The right upper arm of a small show robot needs a smooth cover over its shoulder servo, fitted from the outer side; 50 a year, indoors, carrying only knocks. From the middle of the servo on its axis (x rearward, y outward, z up the arm), the servo's head ends at z 11.5, its bracket's outer faces are at x ±17.65 with screw heads 1.6 mm high, and the arm turns 90° outward in a fork whose cheeks are at x ±22.5 and whose base, with its screw heads, comes to y −20.9. M2 threads for the cover lie in the servo's front at y ±13.5, z −30.5, a 22 mm horn and a bush pass out on the axis, cable sockets face forward at y ±4.9, z −17, and the elbow's parts, which reach further forward, start at z −45.5.

Space along the axis is tight. The bracket's screw heads end at 19.25 mm and the fork begins at 22.5, so the cover's end walls are 1.2 mm thick and lie between 19.8 and 21. Such a thin shell with wells, ribs and a rim suits sintered PA12, with no mould to pay for at 50 a year.

It is open toward the body, and slots 23 mm high let it slide over horn and bush from outside. The inner top corner is cut off slantwise, which keeps it within 18 mm of the axis. Left square, it would reach 22.4 mm and strike the fork's screw heads as the arm rises.

Two screws in front hold it, each with 2 mm of nylon under its head, a rib at the rear steadies it 0.3 mm from the bracket, and another across the outer side meets the bracket's edges at y 17. A window leaves the cable sockets free. At the bottom a 2 mm rim reaches 5 mm further forward, over the elbow.

CAD program (CadQuery, mm):

```python
"""Right arm cover. Slides over the roll servo from outside (+y); two of the servo's front screws hold it."""

import math
import cadquery as cq

SHEET = 1.5
WALL = 1.5
M2_CLEAR = 2.3
HEAD_WELL = 4.8
PLAY = 0.3
FIT = 0.15  # on each side, where a bracket or cover slides over what it is screwed to
SERVO_HALF = 16.0
ROW = 13.5
FAR = 30.5
DECK_HALF = 9.5
HORN_D = 22.0
SOCKET_ALONG = 17.0
JAW = SERVO_HALF + FIT  # the inner faces of a bracket that takes the servo between them
LEG_HALF = 17.0  # a bracket's edge beside the screw rows
SEAT = 2.0  # nylon under a screw's head
COVER_HALF, COVER_INNER, COVER_BOTTOM, COVER_TOP, COVER_ROOF = 21.0, -17.5, -44.0, 14.0, 2.2
COVER_EDGE, RIM_AHEAD, RIM_PROUD, RIM_HEIGHT = 1.0, 5.0, 1.0, 2.0  # the rim over the elbow


def outline(plane, *corners):
    """A polygon through corners (u, v), rounded where they are (u, v, radius); the first one is sharp."""
    points = [cq.Vector(c[0], c[1]) for c in corners]
    sketch = plane.moveTo(points[0].x, points[0].y)
    for k in range(1, len(corners)):
        point, radius = points[k], (corners[k][2] if len(corners[k]) > 2 else 0)
        if not radius:
            sketch = sketch.lineTo(point.x, point.y)
            continue
        back, on = (points[k - 1] - point).normalized(), (points[(k + 1) % len(points)] - point).normalized()
        half = math.acos(back.dot(on)) / 2
        land = radius / math.tan(half)
        start, end = point + back * land, point + on * land
        middle = point + (back + on).normalized() * (radius / math.sin(half) - radius)
        sketch = sketch.lineTo(start.x, start.y).threePointArc((middle.x, middle.y), (end.x, end.y))
    return sketch.close()


def both_halves(*corners):
    """These corners and their mirror images across the u axis."""
    return [*corners, *((c[0], -c[1], *c[2:]) for c in reversed(corners))]


def block(xs, ys, zs):
    """A box between two x, two y and two z."""
    size = [abs(b - a) for a, b in (xs, ys, zs)]
    return cq.Workplane("XY").box(*size, centered=False).translate((min(xs), min(ys), min(zs)))


def at_x(x):
    return cq.Workplane("YZ", origin=(x, 0, 0))


def at_z(z):
    return cq.Workplane("XY", origin=(0, 0, z))


def arm_cover_side(wall=0.0, roof=0.0):
    """Across the upper arm, from below: slightly full outside, chamfered at the shoulder."""
    return [(COVER_INNER, COVER_BOTTOM), (19.5 - wall, COVER_BOTTOM), (20.5 - wall, -22, 150), (19 - roof, 2 - roof / 2, 5 - roof), (8 - roof / 2, COVER_TOP - roof, 5 - roof)]


link = JAW + SHEET
cover = outline(at_x(-COVER_HALF), *arm_cover_side(), (-8, COVER_TOP), (COVER_INNER, 3)).extrude(2 * COVER_HALF)
cover = cover.faces("|X").edges("not (<Y or <Z)").fillet(COVER_EDGE)

# the rim over the elbow
outside, ahead = arm_cover_side()[1][0] + RIM_PROUD, -COVER_HALF - RIM_AHEAD
cover = cover.union(
    outline(at_z(COVER_BOTTOM), (COVER_HALF, 10), (COVER_HALF, outside, 1), (ahead, outside, 1), (ahead, 10, 3))
    .extrude(RIM_HEIGHT)
)

cover = cover.cut(
    outline(at_x(1.2 - COVER_HALF), *arm_cover_side(WALL, COVER_ROOF), (COVER_INNER, COVER_TOP - COVER_ROOF))
    .extrude(2 * (COVER_HALF - 1.2))
)
cover = cover.cut(
    outline(
        at_x(-COVER_HALF),
        *both_halves((COVER_INNER - 1, HORN_D / 2 + 0.5), (HORN_D / 2 + 0.5, HORN_D / 2 + 0.5, HORN_D / 2 + 0.4)),
    ).extrude(2 * COVER_HALF)
)
cover = cover.union(block((-link, 1 - COVER_HALF), (COVER_INNER, 19), (-FAR - 4, -FAR + 4)))

# the window over the servo's sockets
cover = cover.cut(
    outline(
        at_x(-COVER_HALF),
        (COVER_INNER, 0),
        (COVER_INNER, -SOCKET_ALONG - 7.5),
        (DECK_HALF + 1, -SOCKET_ALONG - 7.5, 2),
        (DECK_HALF + 1, 0),
    ).extrude(WALL)
)

# ribs that steady it on the link
cover = cover.union(
    outline(
        at_z(-FAR - 6),
        (link + PLAY, 19),
        (link + PLAY, COVER_INNER + 3),
        (COVER_HALF - 1, COVER_INNER),
        (COVER_HALF - 1, 19),
    ).extrude(3)
)
cover = cover.union(block((1 - COVER_HALF, COVER_HALF - 1), (LEG_HALF, 19), (-FAR - 6, -FAR - 3)))

screws = [(-ROW, -FAR), (ROW, -FAR)]
cover = cover.cut(at_x(-link).pushPoints(screws).circle(M2_CLEAR / 2).extrude(-4))
cover = cover.cut(at_x(-link - SEAT).pushPoints(screws).circle(HEAD_WELL / 2).extrude(-4))

result = cover
```
